At both ends of a walk-beside machine's control console, an upright joins the lower frame to the upper one.

What it has to meet:
- The lower bar's top face and the upper bar's underside are 186 mm apart. Both bars are 30 mm square, one straight above the other.
- Sheet panels lie flat against the frame's outer faces, so nothing may stand out beyond the bars.
- A loaded rack rests on the upper frame: up to 0.8 kN down each upright at rest, 2.4 kN over bumps.
- A person may push the upper frame sideways with 300 N.
- Mud, wet and vibration; permanent joint.
- Two per machine, 600 a year.

The down load is small; the sideways push decides. If one post took all of it as a cantilever, with the push at the middle of the upper bar, 300 N x 201 mm = 60 N m.

Square tube of 30 x 30 x 3 mm, with its corners rounded to 3 mm, has a section modulus of 2,550 mm³, so that is 24 MPa. The bumps add about 8 MPa on 320 mm² of steel. Matching the bars' outside size keeps all faces flush for the panels. A weld runs round each end; on the outer faces its bead would hold the panels off, so there it is ground flush.

The post is a plain 186 mm length with square ends and no holes. It is sawn from mild steel tube and painted after welding. The ends stay open, because the bars' walls close them.

CAD program (CadQuery, mm):

```python
"""Console post."""

import cadquery as cq

BAR = 30
SILL_Z = 407
CONSOLE_Z = 623

size = BAR
wall = 3
length = CONSOLE_Z - SILL_Z - BAR

bar = (
    cq.Workplane("XY")
    .rect(size, size)
    .extrude(length)
    .edges("|Z")
    .fillet(wall)
    .cut(cq.Workplane("XY").rect(size - 2 * wall, size - 2 * wall).extrude(length))
)

result = bar
```
